This cover protects the encoder at the back of a servo motor and must keep out water jets and dust. It also gets pushed and leaned on. z runs rearward from the motor's mounting face, y up; sizes in mm.

- Bracket face at z 71, 122.6 across, with a hump 26.6 wide to y 71.8. A 1.5 gasket on its rim is squeezed to 1.2.
- Eight M3 x 16 screws with washers enter the bracket at (±25.5, 57.8), repeated on all four sides.
- Two 3.3 holes, 2.5 deep, at (±33.2, 0) for location.
- Encoder: 61 diameter to z 79.7, screw heads to z 82.1. Socket 10 wide at y 25.2 to z 82.7, cores leaving upward.
- Rubber cable bush, 10 in diameter and squeezed to 9.4 by its bed, on z 71.6, y 63.5 to 72, collar 11.4 from y 65.6 to 68.6; half lies in the cover.
- 13 mm screw heads pass the corners at x, y ±51.3.
- Nothing beyond z 95.
- 12,000 a year.

A push on the cover must not reach the encoder. A round inner wall, 65 mm across and 1.4 mm thick at its root, therefore stands 0.3 mm off the bracket and lands there first.

Glass-filled PBT is stiff enough for a 2 mm skin, and injection moulding forms wall, pegs and half the cable's bed in one shot. The skin has 1° of draft and its inner edges are rounded to 0.9 mm.

At each screw a 5.2 mm stop meets the bracket and sets the gasket's gap at 1.2 mm, provided that the screw is tightened to no more than 0.4 N·m. Round its 3.6 mm hole the stop has only 11 mm² of plastic: 0.4 N·m pulls with about 670 N and loads it to 60 MPa, but the 1.2 N·m that a steel M3 bears would give 180 MPa and crush it. The screws sit in notches with their floor at z 81.5, so their heads end at 84.9, just inside the back at z 85. Two long pegs enter the bracket before the gasket touches. A shallow recess in the ceiling leaves 0.8 mm over the socket.

CAD program (build123d, mm):

```python
"""Encoder cover."""

import math
from build123d import *

def lean(height, degrees):
    """How far a drafted wall moves over its height."""
    return height * math.tan(math.radians(degrees))


FLANGE_SIDE = 123
BODY_HALF, CROWN_R = FLANGE_SIDE / 2, 700
SCOOP_WALL, SCOOP_R, EDGE_R = 42.5, 12, 2
HUMP_W, HUMP_TOP = 27, 72
FRAME_END_Z, BRACKET_END_Z, COVER_END_Z = 63.5, 71, 85
BRACKET_DRAFT = 1.5
COVER_DRAFT = 1
PEG_HOLE_DEPTH = 2.5
SCREW_HOLE = 3.4
SOCKET_SIZE = (10, 4.25, 2.95)
SOCKET_Y = 25.2
COVER_WALL = 2
GASKET_GAP = 1.2
INSIDE_R, BLEND_R, ROOT_R = 1, 0.9, 0.5  # the room's upright corners, its other edges, and the roots of ribs and notches
SHIELD_D, SHIELD_T, SHIELD_GATE, SHIELD_PLAY, SOCKET_RELIEF = 65, 1.4, 16, 0.3, 0.5
COVER_PEGS = [(-33.2, 0), (33.2, 0)]
COVER_PEG_D = 3.4
COVER_Z = BRACKET_END_Z + GASKET_GAP
COVER_SCREW_AT = (25.5, 57.8)
NOTCH_W = 8.6
NOTCH_FLOOR_Z = 81.5
STOP_W = 5.2
COVER_SCREWS = [Rot(0, 0, 90 * k) * Pos(side * COVER_SCREW_AT[0], COVER_SCREW_AT[1]) for k in range(4) for side in (-1, 1)]
BUSH_D = 9.4
BUSH_Y = 63.5
BUSH_COLLAR_D = 11.4
BUSH_COLLAR = (65.6, 68.6)
BUSH_Z, TROUGH_D, TROUGH_END = BRACKET_END_Z + GASKET_GAP / 2, 5.5, 56


def turned(*points):
    """A half section of (radius, z) points, ready to revolve about Z."""
    with BuildSketch(Plane.XZ) as section:
        Polygon(*points, align=None)
    return section.sketch


def body_outline(z, inset=0.0, hump=False):
    """Four crowned sides, with the corners scooped out for the key of the mounting bolts."""
    with BuildSketch(Plane.XY.offset(z)) as outline:
        Circle(FLANGE_SIDE)
        for side in PolarLocations(CROWN_R - BODY_HALF, 4).local_locations:
            with Locations(side):
                Circle(CROWN_R - inset, mode=Mode.INTERSECT)
        with GridLocations(2 * BODY_HALF, 2 * BODY_HALF, 2, 2):
            scoop = 2 * (BODY_HALF - SCOOP_WALL + inset)
            RectangleRounded(scoop, scoop, SCOOP_R + inset, mode=Mode.SUBTRACT)
        fillet([v for v in outline.vertices() if max(abs(v.X), abs(v.Y)) > SCOOP_WALL + SCOOP_R + 1], max(EDGE_R - inset, INSIDE_R))
        if hump:
            Rectangle(HUMP_W - 2 * inset, HUMP_TOP - inset, align=(Align.CENTER, Align.MIN))
            corners = outline.vertices().filter_by(lambda v: abs(v.X) < HUMP_W and v.Y > 0).group_by(Axis.Y)
            fillet(corners[0], EDGE_R + inset)
            fillet(outline.vertices().group_by(Axis.Y)[-1], max(EDGE_R / 2 - inset, 0.6) if inset < COVER_WALL else INSIDE_R)
    return outline.sketch


def drafted_body(z0, z1, inset, draft):
    with BuildPart() as body:
        loft([body_outline(z0, inset, hump=True), body_outline(z1, inset + lean(z1 - z0, draft), hump=True)], ruled=True)
    return body.part


def slots(z, width):
    """A round-ended slot from each cover screw out through the side."""
    with BuildSketch(Plane.XY.offset(z)) as plan:
        with Locations(*COVER_SCREWS):
            SlotCenterPoint((0, NOTCH_W / 2), (0, 0), width)
    return plan.sketch


def bush_section():
    with BuildSketch(Plane.XY.offset(BUSH_Z)) as section:
        Polygon((0, BUSH_Y), (BUSH_D / 2, BUSH_Y), (BUSH_D / 2, BUSH_COLLAR[0]), (BUSH_COLLAR_D / 2, BUSH_COLLAR[0] + 0.3),
                (BUSH_COLLAR_D / 2, BUSH_COLLAR[1] - 0.3), (BUSH_D / 2, BUSH_COLLAR[1]), (BUSH_D / 2, HUMP_TOP + 1), (0, HUMP_TOP + 1), align=None)
    return section.sketch


def cable_way():
    """The bed of the encoder cable's bush, half in the bracket and half in the cover, and a trough for the cores."""
    axis = Axis((0, 0, BUSH_Z), (0, 1, 0))
    with BuildPart() as way:
        revolve(bush_section(), axis)
        with BuildSketch(Plane.XY.offset(BUSH_Z)):
            Polygon((0, TROUGH_END - TROUGH_D), (TROUGH_D / 2, TROUGH_END), (TROUGH_D / 2, BUSH_Y - 2), (BUSH_D / 2, BUSH_Y), (0, BUSH_Y), align=None)
        revolve(axis=axis)
    return way.part


def cover_skin():
    inset = lean(BRACKET_END_Z - FRAME_END_Z, BRACKET_DRAFT)
    with BuildPart() as notches:
        extrude(slots(COVER_END_Z, NOTCH_W), amount=NOTCH_FLOOR_Z - COVER_END_Z, taper=COVER_DRAFT)
        fillet(notches.edges().group_by(Axis.Z)[0], ROOT_R)
    with BuildPart() as skin:
        add(drafted_body(COVER_Z, COVER_END_Z, inset, COVER_DRAFT))
        chamfer(skin.edges().group_by(Axis.Z)[-1], 0.4)
        add(notches.part, mode=Mode.SUBTRACT)
    return skin.part


inset, ceiling = lean(BRACKET_END_Z - FRAME_END_Z, BRACKET_DRAFT), COVER_END_Z - COVER_WALL
with BuildPart() as room:
    add(drafted_body(COVER_Z, ceiling, inset + COVER_WALL, COVER_DRAFT))
    extrude(slots(ceiling, NOTCH_W + 2 * COVER_WALL), amount=NOTCH_FLOOR_Z - COVER_WALL - ceiling, taper=COVER_DRAFT, mode=Mode.SUBTRACT)
    extrude(slots(ceiling, NOTCH_W), amount=COVER_Z - ceiling, taper=COVER_DRAFT, mode=Mode.SUBTRACT)
    with BuildSketch(Plane.XY.offset(ceiling)):  # the rib behind the bush's collar
        with Locations((0, (BUSH_Y + BUSH_COLLAR[0]) / 2 + 0.1)):
            Rectangle(HUMP_W, BUSH_COLLAR[0] - BUSH_Y - 0.3)
    extrude(amount=COVER_Z - ceiling, taper=0.5, mode=Mode.SUBTRACT)
    fillet(room.edges().filter_by(lambda e: e.center().Z > COVER_Z + BLEND_R), BLEND_R)
    with BuildSketch(Plane.XY.offset(ceiling)):  # more headroom for the board's socket
        with Locations((0, SOCKET_Y)):
            RectangleRounded(SHIELD_GATE - 2, 2.5 * SOCKET_SIZE[1], 2)
    extrude(amount=SOCKET_RELIEF, taper=30)
with BuildPart() as shield:  # a wall round the encoder lands on the bracket when the cover is pushed
    foot, slope = BRACKET_END_Z + SHIELD_PLAY, lean(ceiling - BRACKET_END_Z, 0.7)
    revolve(turned((SHIELD_D / 2, ceiling), (SHIELD_D / 2 - SHIELD_T, ceiling), (SHIELD_D / 2 - SHIELD_T + slope, foot), (SHIELD_D / 2 - slope, foot)), Axis.Z)
    with BuildSketch(Plane.XY.offset(ceiling)):
        with Locations((0, SHIELD_D / 2)):
            Rectangle(SHIELD_GATE, SHIELD_GATE)
    extrude(amount=BRACKET_END_Z - ceiling, taper=-COVER_DRAFT, mode=Mode.SUBTRACT)
with BuildPart() as stops:  # they limit the gasket's squeeze
    with BuildSketch(Plane.XY.offset(BRACKET_END_Z)):
        with Locations(*COVER_SCREWS):
            Circle(STOP_W / 2)
    extrude(amount=GASKET_GAP)
with BuildPart() as pegs:  # they lead the cover onto the bracket before the gasket touches
    with BuildSketch(Plane.XY.offset(ceiling)):
        with Locations(*COVER_PEGS):
            Circle(COVER_PEG_D / 2)
    extrude(amount=BRACKET_END_Z - PEG_HOLE_DEPTH + 0.4 - ceiling, taper=0.6)
    chamfer(pegs.edges().group_by(Axis.Z)[0], 0.4)
with BuildPart() as cover:
    add(cover_skin())
    add([room.part, cable_way()], mode=Mode.SUBTRACT)
    add([stops.part, shield.part, pegs.part])
    roots = cover.edges().filter_by_position(Axis.Z, ceiling - 0.01, ceiling + 0.01)
    fillet(roots.filter_by(lambda e: SHIELD_D / 2 - SHIELD_T - 0.1 < math.hypot((e @ 0.5).X, (e @ 0.5).Y) < SHIELD_D / 2 + COVER_PEG_D), ROOT_R)
    with BuildSketch(Plane.XY.offset(BRACKET_END_Z)):
        with Locations(*COVER_SCREWS):
            Circle(SCREW_HOLE / 2 + 0.1)
    extrude(amount=NOTCH_FLOOR_Z - BRACKET_END_Z, taper=0.5, mode=Mode.SUBTRACT)

result = cover.part
```
